- A small wheel under one heel of a toy robot that drives and turns on smooth indoor floors.
- The wheel at the axle's other end is fixed to the axle. This one must turn at its own speed, so that neither skids in a bend.
- Axle: 2 mm steel, its centre 6 mm above the floor.
- Along the axle, from the toy's middle: a bearing block ends at 26.5 mm, and the axle's 3.2 mm head begins at 30.6 mm. The tread should run at 29 mm.
- Room fore and aft: a notch 13.2 mm long, centred on the axle.
- Load: 0.75 N. Speed: up to about 340 rpm.
- Household dust; cheap; 100,000 a year.

With the axle 6 mm up, the wheel is 12 mm across. Polypropylene slides well on steel at 0.75 N, so the wheel needs no bush, and at this volume it is moulded.

The tread is 3 mm wide with 1 mm rounded edges. A bore only that long would let the wheel wobble, so a hub adds 0.8 mm toward the bearing block. The 2.2 mm bore is then 3.8 mm long, of which 3.3 mm lies between the lead-ins, and the wheel can lean by about 3.5 degrees. Between the block and the axle's head it has 0.3 mm of end play.

The outer face stays flat at the hub, where the axle's head runs. Round the hub a recess 1.5 mm deep thins the web to half the tread's width, which saves material and evens out the cooling. The gate sits on the rim, clear of the head.

CAD program (CadQuery, mm):

```python
"""Free wheel. Its axis is Z, which points away from the toy's middle; Z = 0 is the middle of the tread."""

import math
import cadquery as cq

IDLE_D = 12
IDLE_W = 3
RUN_D = 2.2
BORE_FLOOR = 0.8


def tan(degrees):
    return math.tan(math.radians(degrees))


def turned(profile):
    """A solid of revolution about Z, from corners (radius, height)."""
    return cq.Workplane("XZ").polyline(profile).close().revolve(360, (0, 0, 0), (0, 1, 0))


def bore(low, high, d):
    """A hole for a shaft, with a lead-in at both ends."""
    return turned([(0, low), (d / 2 + 0.2, low), (d / 2, low + 0.25), (d / 2, high - 0.25), (d / 2 + 0.2, high), (0, high)])


half, hub = IDLE_W / 2, IDLE_W / 2 + BORE_FLOOR

disc = cq.Workplane("XY").circle(IDLE_D / 2).extrude(half, both=True).faces("<Z or >Z").edges().fillet(1)
disc = disc.cut(turned([(2.3, half), (2.4, 0), (IDLE_D / 2 - 1.7, 0), (IDLE_D / 2 - 1.6, half)]))
disc = disc.union(turned([(0, -half), (2.3, -half), (2.3 - BORE_FLOOR * tan(5), -hub), (0, -hub)]))
disc = disc.cut(bore(-hub, half, RUN_D))

result = disc
```
